This is the upper deck of a racing quadcopter, which carries the battery and closes the camera's cage. Datum: the craft's centre, y toward the tail, mm.

- Posts below, M3: (±12, -75), (±12, ±27), (±8, 71.5).
- Two upright plates, 2 thick, enter from below with tabs 4.3 long, centred at (±12, -68) and (±12, -34). They need a little play lengthways.
- Propellers sweep circles of 63.5 radius about (±80.6, ±80.6) at this deck's height, and may grow by 1 in use.
- At the tail, a screw head 3.8 wide occupies the deck's level at (0, 75.9).
- The caged camera tilts up to 38° about a cross axis at y = -59.5, 15 below the deck's underside. Its lens, 15 across, ends 19 ahead of that axis and rises into the deck's level between the nose posts.
- Battery and camera press with 24 N between the posts at y = ±27.
- A 2.4 GHz receiver hangs underneath, so the deck must pass radio.
- Outdoor use; low mass.
- 3,000 a year.

Radio rules out metal, and the load is small, so I take 2 mm phenolic laminate and rout it from sheet.

The plate is 31 mm wide in the middle. At the nose the propellers set the limit, and the corners are rounded so that the blades pass 2.2 mm away. A notch in the tail edge leaves room for the screw head there. Between the nose posts the edge is cut back to y = -66.5, so that the lens meets it only at 38°.

Windows take out mass where the bending allows. The narrowest section between the posts at y = ±27, at y = 16, keeps 11.9 mm of material. The bending moment there is 24 / 54 / 2 x (27² - 16²) = 105 N mm, which gives 13 MPa; near the middle it is 14 MPa. Five slots, 17 x 2.5 mm, lighten the nose between the tabs.

The tab slots are 6 x 2.2 mm with round ends, as the cutter leaves them. A square tab 2 mm thick keeps 0.4 mm of end play in them. All window corners have at least 1.1 mm radius for the same cutter.

CAD program (CadQuery, mm):

```python
"""Top plate."""

import math
import cadquery as cq

PLATE_T = 2
M3_HOLE = 3.2
NOSE_POST, MID_POST, TAIL_POST = (12, -75), (12, 27), (8, 71.5)
CORNER = 1.1  # least inside radius of the routed plates
SIDE_X = 12
TAB_Y = (-68, -34)
TAB_SLOT = (6, 2.2)
VENT = (17, 2.5)
NOSE_VENTS = (-50.5, 6, 5)
TOP_HALF = [(0, -66.5, 0), (5.5, -66.5, 5), (9.3, -78.7, 3), (15.7, -78.7, 3.2), (14.1, -69, 8), (14, -55, 100), (15.5, -24, 50), (15.5, 22, 50),
            (12, 75.5, 3.8), (5, 75.5, 2), (3, 72.5, 2), (0, 72.5, 0)]
DECK_LEAF = [(1.3, 2, CORNER), (4, 2, CORNER), (11, 16, CORNER), (6.7, 23.3, CORNER), (1.3, 16.5, 2)]
DECK_WEDGE = [(7.6, 0, 2), (12.5, -10, CORNER), (12.5, 10, CORNER)]
DECK_CELL = [(1.2, 29.5, 2), (4.8, 25, CORNER), (7.2, 28.5, 2), (8.2, 35, 2), (5.5, 40.5, CORNER), (1.2, 35, 2)]
DECK_NOSE_HALF = [(0, -34.3, 0), (8, -34.3, CORNER), (0, -22.3, CORNER)]
DECK_TAIL = [(10.3, 41, CORNER), (8, 63.5, CORNER), (1.2, 51.5, CORNER)]
DECK_DROP_HALF = [(0, 55, 1.5), (5, 66, 2), (2.5, 69.5, 2), (0, 69.5, 0)]


def outline(corners):
    """A closed wire through corners (x, y, radius)."""
    path = cq.Workplane("XY")
    for i, (x, y, r) in enumerate(corners):
        at = cq.Vector(x, y)
        before, after = corners[i - 1], corners[(i + 1) % len(corners)]
        a, b = (cq.Vector(*before[:2]) - at).normalized(), (cq.Vector(*after[:2]) - at).normalized()
        half = a.getAngle(b) / 2
        reach = r / math.tan(half)
        start, end = at + a * reach, at + b * reach
        middle = at + (a + b).normalized() * (r / math.sin(half) - r)
        path = path.lineTo(start.x, start.y) if i else path.moveTo(start.x, start.y)
        path = path.threePointArc((middle.x, middle.y), (end.x, end.y))
    return path.close().val()


def flipped(corners, sx=-1, sy=1):
    return [(sx * x, sy * y, r) for x, y, r in corners]


def whole(half):
    """Both sides of a half outline on +x; an end on the axis with no radius is no corner."""
    return [c for c in half if c[0] or c[2]] + [c for c in flipped(half[::-1]) if c[0]]


def pair(corners):
    return [outline(corners), outline(flipped(corners))]


def four(corners):
    return pair(corners) + pair(flipped(corners, 1, -1))


def row(middle, pitch, count):
    return [middle + (k - (count - 1) / 2) * pitch for k in range(count)]


NOSE_POSTS, TAIL_POSTS = ([(s * x, y) for s in (1, -1)] for x, y in (NOSE_POST, TAIL_POST))
MID_POSTS = [(sx * MID_POST[0], sy * MID_POST[1]) for sy in (-1, 1) for sx in (1, -1)]
POSTS = NOSE_POSTS + MID_POSTS + TAIL_POSTS
TAB_SLOTS = [(s * SIDE_X, y) for s in (1, -1) for y in TAB_Y]


def deck_windows():
    """The windows in the middle of the deck."""
    return four(DECK_LEAF) + pair(DECK_WEDGE) + pair(DECK_CELL)


windows = deck_windows() + pair(DECK_TAIL) + [outline(whole(half)) for half in (DECK_NOSE_HALF, DECK_DROP_HALF)]

result = (
    cq.Workplane("XY")
    .newObject([outline(whole(TOP_HALF))] + windows)
    .toPending()
    .pushPoints([(0, y) for y in row(*NOSE_VENTS)])
    .slot2D(*VENT)
    .pushPoints(TAB_SLOTS)
    .slot2D(*TAB_SLOT, angle=90)
    .pushPoints(POSTS)
    .circle(M3_HOLE / 2)
    .extrude(PLATE_T)
)
```
